Each handle of a 125 kg switchgear unit stands on two posts outside a 3 mm steel end plate, and this part backs one post on the inside. The post's 6 mm stud reaches 18 mm in from the plate's outer face, is threaded over its last 12 mm, and takes a lock nut 7 mm high; a handle can be pulled up with 620 N, 39 mm outside the plate, shared by its two posts. A cover lies 8 mm above the stud's axis, and a notch in the plate begins 10.5 mm to one side of it, left or right depending on the post. 2,000 are needed a year.

Half of 620 N at 39 mm puts 12 N m into each post, which would dent thin sheet around a 6 mm stud. A backing plate must spread it.

There is no room upward and little sideways, so the plate is 16 mm wide and grows downward: 7.7 mm above the hole's centre and 26.3 mm below. Being symmetrical from left to right, one shape serves every post, whichever side the notch is on.

At 6.35 mm thick, the section beside the 6.2 mm hole sees at most 12,100 / 66 = 184 MPa, under the 235 MPa yield of S235 even without help from the end plate. With the sheet it makes a grip of 9.4 mm, which brings the nut fully onto the thread and leaves the stud's tip beyond it.

It is laser cut, tumbled, welded to the end plate and powder coated with it.

CAD program (OpenSCAD, mm):

```openscad
// Handle doubler.

$fn = 96;

SHEET = 3.04;
PLATE = 6.35;
HEIGHT = 200;
CEILING = HEIGHT - SHEET;
HANDLE_Z = 189;
POST_HOLE = 6.2;
DOUBLER_W = 16;
DOUBLER_H = 34;

module rounded_rectangle(w, h, r) {
    offset(r = r)
        offset(delta = -r)
            square([w, h], center = true);
}

module doubler() {  // it spreads a post's moment over the end plate
    linear_extrude(height = PLATE)
        difference() {
            translate([0, CEILING - HANDLE_Z - 0.3 - DOUBLER_H / 2])
                rounded_rectangle(DOUBLER_W, DOUBLER_H, 2);
            circle(d = POST_HOLE);
        }
}

doubler();
```
